This part guides a sprung pin that a cutter presses down to measure its length, and holds the switch below it.

Datum: the pin's axis, at the face where a clip on the pin stops its upward travel; x to the right, y to the rear. The pin is 8.96 mm thick above z = 17, with a 0.3 mm chamfer at that shoulder, and 4 mm below, down to z = -3. It must sink 6 mm and then stop solidly. Its spring is 7 mm outside and works between z = 3 and the pin's shoulder. The switch is 8 x 8 x 25 mm, senses upward on the axis, trips at about 1.3 mm and has M3 threads in its underside at y = 9 and 17.

The part hangs on a frame face at x = 66, through which two M4 screws come at y = ±8, z = 16. A deck lies at z = 33, the bench at -32, and a moving saddle passes at x = -44. A felt washer, 16 x 2.5 mm, must be pressed against the deck. If the switch fails, the head pushes with 400 N. Chips fall from above. Yearly need: 1,000.

Pin and switch must share one axis, so one milled block of 6061 holds both. An arm 32 mm high reaches to the frame; under its free end a C-shaped throat, cut from the side, takes the switch on a 5 mm shelf.

The pin's bore is cut from the top: 9 mm down to z = 11, 7.5 mm for the spring down to z = 3, then 4.3 mm for the stem. The step at z = 11 is the solid stop. Inside the pin's chamfer 11 mm² of it bear, so 400 N gives 37 MPa. The shelf lies at z = -17.3, which leaves 0.3 mm between the sunk pin and the switch.

At the frame, 400 N x 66 mm about the lower edge, 16 mm under the screws, pulls each M4 with 825 N. Their threads are 10 mm deep. A seat 1 mm deep holds the felt, which the deck squeezes by 0.5 mm.

CAD program (CadQuery, mm):

```python
"""Probe housing."""

import cadquery as cq

BOTH = (-1, 1)
PITCH = {3: 0.5, 4: 0.7, 5: 0.8, 6: 1.0}
CLEARANCE = {3: 3.4, 4: 4.5, 5: 5.3, 6: 6.6}
DRILL_POINT = 0.3  # length of a 118 degree point, in diameters
LEAD_IN = 0.5

WIDTH = 445
SIDE_T = 13
HALF_IN = WIDTH / 2 - SIDE_T
PLATE_T = 12.5
HALF_SPAN = HALF_IN - PLATE_T  # from the machine's middle to the frame face
PROBE_X, PROBE_SCREW_Z, PROBE_SCREWS = 131, 48, 16
PROBE_D = 9
PROBE_Z, PROBE_GUIDE_H, PROBE_TRAVEL = 32, 32, 6
PROBE_STEM, PROBE_SHOULDER, PROBE_FLOOR, PROBE_TAIL = 4, 17, 3, 3
PROBE_SWITCH_W, PROBE_SWITCH_L, PROBE_SWITCH_SCREWS = 8, 25, (9, 17)
PROBE_SWITCH_GAP = 0.3  # the stem's end comes head on at the switch, trips it about 1.3 away and stops here
PROBE_SHELF, PROBE_SHELF_T = -PROBE_TAIL - PROBE_TRAVEL - PROBE_SWITCH_GAP - PROBE_SWITCH_W, 5
PROBE_LEFT, PROBE_LEG, PROBE_FRONT = -11, (6, 14), -12
WIPER_D = 16
WIPER_SEAT = 1
PROBE_REACH = HALF_SPAN - PROBE_X
PROBE_BACK, PROBE_LOW = PROBE_SWITCH_L - PROBE_SWITCH_W / 2, PROBE_SHELF - PROBE_SHELF_T
PROBE_OUTLINE = [(PROBE_LEFT, PROBE_LOW), (PROBE_LEG[1], PROBE_LOW), (PROBE_LEG[1], 0), (PROBE_REACH, 0), (PROBE_REACH, PROBE_GUIDE_H), (PROBE_LEFT, PROBE_GUIDE_H)]

body = cq.Workplane("XZ", origin=(0, PROBE_BACK, 0)).polyline(PROBE_OUTLINE).close().extrude(PROBE_BACK - PROBE_FRONT)

throat = (
    cq.Workplane("XY")
    .box(PROBE_LEG[0] - PROBE_LEFT, PROBE_BACK - PROBE_FRONT, -PROBE_SHELF, centered=False)
    .translate((PROBE_LEFT, PROBE_FRONT, PROBE_SHELF))
)

# stem, spring room, guide and wiper, from the bottom up
stem_r, spring_r, guide_r = (PROBE_STEM + 0.3) / 2, 7.5 / 2, PROBE_D / 2
guide_floor = PROBE_SHOULDER - PROBE_TRAVEL
guide_top = PROBE_GUIDE_H - WIPER_SEAT
bore = (
    cq.Workplane("XZ")
    .polyline([
        (0, 0),
        (stem_r, 0),
        (stem_r, PROBE_FLOOR),
        (spring_r, PROBE_FLOOR),
        (spring_r, guide_floor),
        (guide_r, guide_floor),
        (guide_r, guide_top - LEAD_IN),
        (guide_r + LEAD_IN, guide_top),
        (WIPER_D / 2, guide_top),
        (WIPER_D / 2, PROBE_GUIDE_H),
        (0, PROBE_GUIDE_H),
    ])
    .close()
    .revolve(360, (0, 0), (0, 1))
)

# blind M4 threads for the rail
rail_size, rail_depth = 4, 10
rail_drill = rail_size - PITCH[rail_size]
rail_end = PROBE_REACH - rail_depth - 3 * PITCH[rail_size]
rail_hole = (
    cq.Workplane("XY")
    .polyline([
        (PROBE_REACH, 0),
        (PROBE_REACH, rail_size / 2),
        (PROBE_REACH - rail_depth, rail_size / 2),
        (PROBE_REACH - rail_depth, rail_drill / 2),
        (rail_end, rail_drill / 2),
        (rail_end - DRILL_POINT * rail_drill, 0),
    ])
    .close()
    .revolve(360, (0, 0), (1, 0))
)

switch_holes = (
    cq.Workplane("XY", origin=(0, 0, PROBE_LOW))
    .pushPoints([(0, y) for y in PROBE_SWITCH_SCREWS])
    .circle(CLEARANCE[3] / 2)
    .extrude(PROBE_SHELF_T)
)

result = body.cut(throat).cut(bore)
for s in BOTH:
    result = result.cut(rail_hole.translate((0, s * PROBE_SCREWS / 2, PROBE_SCREW_Z - PROBE_Z)))
result = result.cut(switch_holes)
```
